Behind the rear end turns of a servo motor, three 1.5 mm phase leads and some 0.7 mm sensor wires lie in a ring-shaped space. This part keeps them off the rotor.

- Datum: the rear crown of the taped end turns, whose inside diameter is 34.5 mm over a length of 8 mm.
- The rear shield's face stands 10.8 mm behind the crown.
- The rotor goes in from the front afterwards and turns at 6000 rpm. Its rear bearing, 28 mm outside, passes through the part. Its 31 mm magnet body stops 15.2 mm ahead of the crown, so that only the 14 mm shaft turns inside the part.
- The part goes in from behind, once the leads are tied down, and must stay put for the motor's life.
- Near 130 °C by estimate.
- 1,200 a year.

The guard has to fit inside the winding and still let the 28 mm rear bearing through. That leaves 3.25 mm a side, of which a thin film takes little. A strip of 0.25 mm PET film, cut by laser and curved warm, becomes an open ring that springs out against the end turns. Spots of glue then hold it.

It is 18 mm wide: 7.7 mm sits inside the end turns for support, and the rest spans the lead space to 0.5 mm before the shield. In place it is 34.4 mm outside and 33.9 mm inside, which leaves about 3 mm all round the bearing as it passes, and 10 mm round the turning shaft.

The ends stop 1° short of meeting. They slide past each other when the ring is squeezed for fitting, and the 0.3 mm gap is too narrow for even a sensor wire. PET has no margin at 130 °C, so a heat run must confirm it.

CAD program (CadQuery, mm):

```python
"""Lead guard. Springs open in the rear end turns, and shuts the leads' room off from the rotor.

Drawn as it sits in place: z = 0 is its front end, 7.7 mm ahead of the end turns' crown, and z points to the rear.
"""

import cadquery as cq

SLOT_PLAY = 0.03
TURN_RADII = (19.4, 23, 26.6)
TURN_T = 3.9
TAPE_T = 0.2
TAPED_T = TURN_T + 2 * TAPE_T
FILM_T = 0.25
GUARD_W, GUARD_SPAN = 18, 359  # from the rear end turns to the rear housing
HEAD_INSIDE = TURN_RADII[0] - TAPED_T / 2
GUARD_R = HEAD_INSIDE - SLOT_PLAY


def curved_strip(outside_r, width, span):
    return (
        cq.Workplane("XZ")
        .moveTo(outside_r - FILM_T, 0)
        .rect(FILM_T, width, centered=False)
        .revolve(span, (0, 0, 0), (0, 1, 0))
    )


guard = curved_strip(GUARD_R, GUARD_W, GUARD_SPAN)

result = guard
```
